People climb onto a simulator by a small welded ladder in ordinary shoes. Forty treads a year are wanted.

- Each tread fits between two upright 3 mm steel sides whose inner faces are 264 apart, and is welded to them.
- The sides are about 110 across at the tread, measured square to their slope.
- Load: 1,500 N at mid-span.
- The ball of a foot needs at least 65 of depth, and shins must not meet a sharp edge.
- The ladder rides on a moving platform, so its mass counts.
- Indoors, coated together with the ladder.

A flat strip of 3 mm steel, 76 deep, would see 870 MPa under this load and fold. Two bends cure that. With both long edges turned down by 30, the same sheet has a section modulus of 1,406 mm³, and 1,500 x 264 / 4 gives 70 MPa. S235 yields at more than three times that.

So the tread is a channel, laser cut and bent from the same 3 mm sheet as the sides, which also suits the weld. It is 264 long and 76 deep. The bends have an outer radius of 7, which gives the nose a round front, and the cut edges point down, away from shins.

The down-turned flanges also give each end 30 mm of height to weld to the sides, instead of the bare thickness of the sheet.

Coated steel alone is smooth, and a shoe can slip on it. So the top carries a strip of self-adhesive grit tape, 50 wide and 240 long, along the front of the flat, which is 62 deep between the bends. That leaves 12 free at each end, clear of the welds. The tape is stuck on after coating, as the oven would spoil its glue.

The part in build123d (millimetres):

```python
"""Tread."""

from collections import defaultdict
from build123d import *

PANEL = 3
LADDER_W = 270
TREAD_W = 76
TREAD_H = 30
BEND_R = 4
PITCH = {3: 0.5, 4: 0.7, 5: 0.8, 6: 1, 8: 1.25, 10: 1.5, 12: 1.5, 16: 1.5, 20: 1.5, 25: 1.5}  # from M12: gland threads
Z = Vector(0, 0, 1)
UP = (Align.CENTER, Align.CENTER, Align.MIN)


def drill(holes):
    """Cuts the holes in the piece that is being built, one pattern for each size."""
    patterns = defaultdict(list)
    for hole in holes:
        patterns[hole._replace(at=None, along=None)].append(Plane(hole.at, z_dir=hole.along))
    for hole, mouths in patterns.items():
        with Locations(*mouths):
            if hole.thread:
                Cylinder(hole.d / 2, hole.thread, align=UP, mode=Mode.SUBTRACT)
            if hole.depth > hole.thread:
                Cylinder((hole.d - (PITCH[hole.d] if hole.thread else 0)) / 2, hole.depth, align=UP, mode=Mode.SUBTRACT)
            if hole.point:
                with Locations((0, 0, hole.depth)):
                    Cone(hole.d / 2, 0, 0.3 * hole.d, align=UP, mode=Mode.SUBTRACT)
            if hole.sink:
                Cone(hole.sink / 2, hole.d / 4, hole.sink / 2 - hole.d / 4, align=UP, mode=Mode.SUBTRACT)


def outline(points, plane=Plane.XY):
    """A sketch through corners (x, y), or (x, y, radius)."""
    with BuildSketch(plane, mode=Mode.PRIVATE) as sketch:
        corners = [tuple(p[:2]) for p in points]
        turn = sum(a[0] * b[1] - a[1] * b[0] for a, b in zip(corners, corners[1:] + corners[:1]))
        Polygon(*(corners if turn > 0 else corners[::-1]), align=None)
        for x, y, radius in (p for p in points if len(p) == 3):
            corner = sketch.vertices().sort_by_distance((x, y, 0))[0]
            fillet(corner, radius) if radius > 0 else chamfer(corner, -radius)
    return sketch.sketch


def folded(points, plane):
    """The section of a sheet that is bent square at each inner point; the metal lies left of the line."""
    corners, near, far = [Vector(p) for p in points], [], []
    runs = [(b - a).normalized() for a, b in zip(corners, corners[1:])]
    for corner, before, after in zip(corners, runs[:1] + runs, runs + runs[-1:]):
        turn = round(before.cross(after).Z)
        other = corner + Z.cross(before + after if turn else before) * PANEL
        near.append((corner.X, corner.Y, *([BEND_R + PANEL * (turn > 0)] if turn else [])))
        far.append((other.X, other.Y, *([BEND_R + PANEL * (turn < 0)] if turn else [])))
    return outline(near + far[::-1], plane)


TREAD = [(TREAD_W / 2, -TREAD_H), (TREAD_W / 2, 0), (-TREAD_W / 2, 0), (-TREAD_W / 2, -TREAD_H)]
section = TREAD
width = LADDER_W - 2 * PANEL
holes = ()

with BuildPart() as piece:
    extrude(folded(section, Plane.YZ), width / 2, both=True)
    drill(holes)

result = piece.part  # after coating, grit tape 50 x 240 is stuck along the front of the flat
```
